- Guides a small frame that travels 100 mm up and down the front of a plate.
- The rod's axis is 5.3 mm off the plate. Heights are from the plate's middle.
- Lower seat: blind, from -61.7 down to -66.2. Upper seat: blind, from 57.5 up to 65. Both are bored to suit the rod, as is the frame's bush, 19 mm long.
- The bush has room for a rod of at most 4 mm.
- A lead screw 9.6 mm beside the rod drives the frame with up to 1.4 N.
- A hand changing the pack may push it with 5 N at mid-span; it may bow by 0.3 mm.
- Dry air, no regular oiling. 20 a year.

The drive hardly loads this rod: 1.4 N at 9.6 mm over a 19 mm bush gives a pair of 0.7 N forces. The hand decides. With 5 N in the middle of the 119 mm free span, a 3 mm steel rod bows 0.22 mm; a 2 mm one would bow 1.1 mm and miss the limit.

I cut it from straightened spring-steel wire of 3 mm, which comes smooth and round enough to slide on, so it needs no turning. It springs back after a knock. Blackening gives it some protection in dry air.

The length is 130.7 mm. That fills the lower seat and leaves 0.5 mm free in the upper one, so the rod is trapped between the two without being squeezed. Both ends are chamfered by 0.3 mm to find their seats and the bush.

The model, in build123d:

```python
"""Lift rod, upright, with its lower end at z = 0; that end stands 66.2 below the plate's middle."""

from build123d import *

LEAD_IN = 0.3
SEAT_PLAY = 0.2  # between the bush's foot, at its lowest, and the mouth of the lower seat
ROWS = 5
ROW_PITCH = 25
TOP_ROW_Z = (ROWS - 1) / 2 * ROW_PITCH
LIFT_SPAN = (-6, 7.5)
LIFT_ROD_D = 3
LIFT_BUSH = (47.3, -11.5)  # the bush round the rod runs lower than the nut's part: far side, foot
LIFT_ROD_SEATS = (4.5, 7)  # lower, upper
LIFT_TOP = TOP_ROW_Z + LIFT_SPAN[1]
ROD_FOOT_Z = -TOP_ROW_Z + LIFT_BUSH[1] - SEAT_PLAY - LIFT_ROD_SEATS[0]
LOW = (Align.CENTER, Align.CENTER, Align.MIN)
LIFT_ROD_L = LIFT_TOP + LIFT_ROD_SEATS[1] - ROD_FOOT_Z

with BuildPart() as rod:
    Cylinder(LIFT_ROD_D / 2, LIFT_ROD_L, align=LOW)
    chamfer(rod.edges().filter_by(GeomType.CIRCLE), LEAD_IN)

result = rod.part
```
